Twelve rockers open the valves of a diesel engine. Each turns a push rod's lift into a valve's stroke.

- Pivot: a 22 mm shaft, in a pressed-in bronze bush of 25 mm outside diameter.
- Room along the shaft: 20.2 mm, between a pedestal and a circlip.
- Valve: its axis is 66 mm from the shaft's. The stem's end is 8.3 mm below the shaft's axis when shut, and 0.3 mm of play is wanted.
- Push rod: 54 mm out on the other side. It meets the ball of an M10 adjusting screw, which has a lock nut on top.
- Motion: 8 mm of lift at the push rod, 750 times a minute.
- Load: the valve spring presses with 330 N shut and 640 N open. Six of the valves are exhaust valves. As one leaves its seat, about 6 bar of gas still presses on its 48 mm head, which adds 1090 N.
- Number: 480 a year.

The load rises and falls millions of times and the piece is needed 480 times a year, so a drop forging in C45 pays for its dies. The profile is then milled, the bore finished and the tip hardened.

The hub is 20 mm wide, which leaves 0.2 mm of end play, and is bored 25 mm for the bush. The arms are slimmer, 17 mm. The valve end is a nose of 8 mm radius, centred level with the shaft's axis. It therefore stands 0.3 mm off the stem and rolls on it through the 8.5° swing.

Beside the hub the valve arm is about 16 mm deep. An exhaust valve loads it most, as it leaves its seat: 330 N + 1090 N = 1420 N. Then 1420 N × 34 mm = 48 N m on 707 mm³ gives 68 MPa, which is low enough for endless life.

The other arm is raised, from 8 to 24 mm above the axis. That gives the adjusting screw 16 mm of thread and its nut a flat seat.

The model, in build123d:

```python
"""Rocker."""

from math import acos, sin, tan
from build123d import *

X, Y, Z = Vector(1, 0, 0), Vector(0, 1, 0), Vector(0, 0, 1)
ADD, CUT, KEEP = Mode.ADD, Mode.SUBTRACT, Mode.INTERSECT


def about(middle, half):
    return middle - half, middle + half


DRAFT = 1.5
CAM = (120, 200)
ROCKER_Y = 66
PUSH_ARM = CAM[0] - ROCKER_Y
ROCKER_TIP = 8
ROCKER_BUSH_D = 25
FLOOR = Location()


def rounded(points, radii, closed):
    """A wire through the points, with its corners rounded."""
    points, edges, marks = [Vector(*p) for p in points], [], []
    for k, (p, r) in enumerate(zip(points, radii)):
        if not r or not closed and k in (0, len(points) - 1):
            marks.append((p, None, p))
            continue
        a, b = (points[k - 1] - p).normalized(), (points[(k + 1) % len(points)] - p).normalized()
        half = acos(a.dot(b)) / 2
        marks.append((p + a * (r / tan(half)), p + (a + b).normalized() * (r / sin(half) - r), p + b * (r / tan(half))))
    for k, (start, middle, end) in enumerate(marks):
        if middle is not None:
            edges.append(Edge.make_three_point_arc(start, middle, end))
        following = marks[(k + 1) % len(marks)][0]
        if (closed or k < len(marks) - 1) and (following - end).length > 1e-6:
            edges.append(Edge.make_line(end, following))
    return Wire(edges)


def outline(points):
    return Face(rounded([p[:2] for p in points], [p[2] if len(p) > 2 else 0 for p in points], True))


def inset(points, by, closed=True):
    """The line that runs beside the given one, on its left."""
    spots, out = [Vector(*p[:2]) for p in points], []
    for k, p in enumerate(spots):
        a, b = (p - spots[k - 1]).normalized(), (spots[(k + 1) % len(spots)] - p).normalized()
        if not closed:
            a, b = (b if k == 0 else a), (a if k == len(spots) - 1 else b)
        q = p + Z.cross(a + b) * (by / (1 + a.dot(b)))
        r = points[k][2] if len(points[k]) > 2 else 0
        out.append((q.X, q.Y, r and max(r - by if a.cross(b).Z > 0 else r + by, 0)))
    return out


def station(axis, at):
    return {"X": Plane.YZ.offset(at), "Y": Plane.XZ.offset(-at), "Z": Plane.XY.offset(at)}[axis]


def prism(axis, span, *sections, mode=ADD):
    """Outlines or faces, extruded along an axis."""
    faces = [station(axis, span[0]) * (s if isinstance(s, Face) else outline(s)) for s in sections]
    extrude(faces, span[1] - span[0], dir={"X": X, "Y": Y, "Z": Z}[axis], mode=mode)


def disc(d, at=(0, 0), bore=0):
    return Pos(*at) * Face(Wire.make_circle(d / 2), [Wire.make_circle(bore / 2)] if bore else [])


def boss(axis, span, d, *centres, bore=0, mode=ADD):
    """Cylinders or tubes along an axis."""
    prism(axis, span, *[disc(d, c, bore) for c in centres or [(0, 0)]], mode=mode)


def drill(axis, span, d, *centres):
    boss(axis, span, d, *centres, mode=CUT)


def turned(axis, profile, at=(0, 0, 0), mode=ADD, place=FLOOR):
    """A profile of (along, radius), revolved about an axis through a point."""
    along, out = {"X": (X, -Z), "Y": (Y, -Z), "Z": (Z, Y)}[axis]
    revolve(place * (Plane(at, along, along.cross(out)) * outline(profile)), Axis(at, along).located(place), mode=mode)


def drafted(axis, span, parting, section, mode=ADD, draft=DRAFT):
    """An outline on the parting, drawn with draft to both ends of the span."""
    with BuildPart(mode=Mode.PRIVATE) as shape:
        for end in span:
            if end != parting:
                half = extrude(section if isinstance(section, Face) else outline(section), abs(end - parting), dir=Z, taper=draft, mode=Mode.PRIVATE)
                add(half if end > parting else half.mirror(Plane.XY))
    add(station(axis, parting) * (shape.part.mirror(Plane.XY) if axis == "Y" else shape.part), mode=mode)


FORGING_DRAFT = 5
ROCKER_HALF, ADJUSTER_TOP = 10, 24
ROCKER_OUTLINE = [(-ROCKER_Y - ROCKER_TIP, -ROCKER_TIP, ROCKER_TIP), (-32, -ROCKER_TIP, 12), (-9, -19, 16), (12, -19, 16), (36, 8, 9), (PUSH_ARM + 11, 8, 2), (PUSH_ARM + 11, ADJUSTER_TOP, 2),
                  (-5, ADJUSTER_TOP, 24), (-30, 8, 24), (-ROCKER_Y - ROCKER_TIP, 3, 2)]  # the adjuster's end is the heavier one
ROCKER_ARM_HALF, ROCKER_HUB_D, ROCKER_SKIN = 8.5, 34, 1.5


def rocker_forging():
    hub = ROCKER_HALF + ROCKER_SKIN
    with BuildPart() as p:
        drafted("X", about(0, ROCKER_ARM_HALF), 0, inset(ROCKER_OUTLINE, -ROCKER_SKIN - 0.5), draft=FORGING_DRAFT)
        turned("X", [(-hub, 0), (-hub, ROCKER_HUB_D / 2 - 3), (1 - ROCKER_ARM_HALF, ROCKER_HUB_D / 2 + 1), (ROCKER_ARM_HALF - 1, ROCKER_HUB_D / 2 + 1), (hub, ROCKER_HUB_D / 2 - 3), (hub, 0)])
    return p.part


with BuildPart() as p:
    add(rocker_forging())
    prism("X", about(0, ROCKER_HALF), ROCKER_OUTLINE, mode=KEEP)
    drill("X", about(0, ROCKER_HALF), ROCKER_BUSH_D)
    drill("Z", (0, ADJUSTER_TOP), 10, (0, PUSH_ARM))

result = p.part
```
